Four winding ends inside a stepper motor have to reach a plug on its side. This board connects them, 3.1 A each. Origin: the shaft axis, with x toward the plug.

- Winding pins: 1 mm, radius 25.9, at ±22.5° and ±67.5°.
- Support: a plastic rim under the outer edge, with 1.4 mm pegs at radius 25.9, at 112.5°, 157.5°, 202.5° and 247.5°.
- Bearing hub through the middle: 36.5 across.
- Cover round it: eight-sided, flats at 25.6.
- Way out: an opening 16.5 wide at x = 28.
- Connector housing beyond: x 29.2 to 36.7, 27 wide. Ribs behind the board at y = ±10.8, with 1.6 studs at x = 34.2.
- Header: four posts 1.14 square, x = 32.9, pitch 3.96, body 15.8 wide.

Plugging pushes or pulls with 50 N. Near 100 °C. 50,000 a year.

A closed ring with a tab does the job in one piece, so no loose wires have to be routed past the hub. FR4 of 1.6 mm is etched, drilled and routed.

- The ring runs from a 37.2 hole to flats at 25.3, which leaves 6.7 mm for tracks.
- A 15.2 neck passes the opening. Beyond it the tab widens to 25.6, so that it reaches both ribs.
- Pin holes are 1.3. Post holes are 1.7, since a 1.14 square post measures 1.61 over its corners.
- The four peg slots are 1.6 wide and open outward. They guide the board without fighting the pins for position.
- Stud holes are 2.0 for the 1.6 studs.

Taken as a beam between the studs, 21.6 apart, the tab sees about 90 MPa at 50 N. FR4 bears several times that.

The model, in build123d:

```python
"""Junction board."""

import math
from build123d import *

POLES = 8
POLE_PITCH = 360 / POLES
BOSS_AT = 25.9
PEG_D = 1.4
PEG_PLAY = 0.1
BOSS_ANGLES = [(k - 1.5) * POLE_PITCH for k in range(POLES)]
PIN_ANGLES, STAKE_ANGLES = BOSS_ANGLES[:4], BOSS_ANGLES[4:]  # pins on the connector's side, the board's pegs opposite
BOARD_T, BOARD_AT, BOARD_HOLE = 1.6, 25.3, 37.2
NECK_W, TAB_W, TAB_IN, TAB_OUT = 15.2, 25.6, 30, 36.1
PIN_HOLE, POST_HOLE = 1.3, 1.7
LEDGE_Y = 10.8
STUD_AT = 34.2
STUD_HOLE = 2
WAYS = 4
WAY_PITCH = 3.96
POSTS_AT = 32.9
OUTWARD = (Align.MIN, Align.CENTER)


def polar(radius, degrees):
    return radius * math.cos(math.radians(degrees)), radius * math.sin(math.radians(degrees))


WAYS_AT = [(k - (WAYS - 1) / 2) * WAY_PITCH for k in range(WAYS)]
PIN_SPOTS = [polar(BOSS_AT, angle) for angle in PIN_ANGLES]
STUD_SPOTS = [(STUD_AT, LEDGE_Y), (STUD_AT, -LEDGE_Y)]


def octagon(apothem, radius=0):
    with BuildSketch() as shape:
        RegularPolygon(apothem, POLES, major_radius=False, rotation=POLE_PITCH / 2)
        if radius:
            fillet(shape.vertices(), radius)
    return shape.sketch


def board_outline():
    with BuildSketch() as outline:
        add(octagon(BOARD_AT))
        Rectangle(TAB_OUT, NECK_W, align=OUTWARD)
        with Locations((TAB_IN, 0)):
            Rectangle(TAB_OUT - TAB_IN, TAB_W, align=OUTWARD)
        fillet([v for v in outline.vertices() if v.X > TAB_IN - 0.01 or abs(v.Y) < NECK_W / 2 + 0.01], 0.6)
        with Locations(*[Location(polar(BOSS_AT + 1, angle), angle) for angle in STAKE_ANGLES]):
            SlotCenterToCenter(2, PEG_D + 2 * PEG_PLAY, mode=Mode.SUBTRACT)
        with Locations(*STUD_SPOTS):
            Circle(STUD_HOLE / 2, mode=Mode.SUBTRACT)
        Circle(BOARD_HOLE / 2, mode=Mode.SUBTRACT)
    return outline.sketch


with BuildPart() as board:
    extrude(board_outline(), BOARD_T)
    with Locations(*PIN_SPOTS):
        Hole(PIN_HOLE / 2)
    with Locations(*[(POSTS_AT, y) for y in WAYS_AT]):
        Hole(POST_HOLE / 2)

result = board.part
```
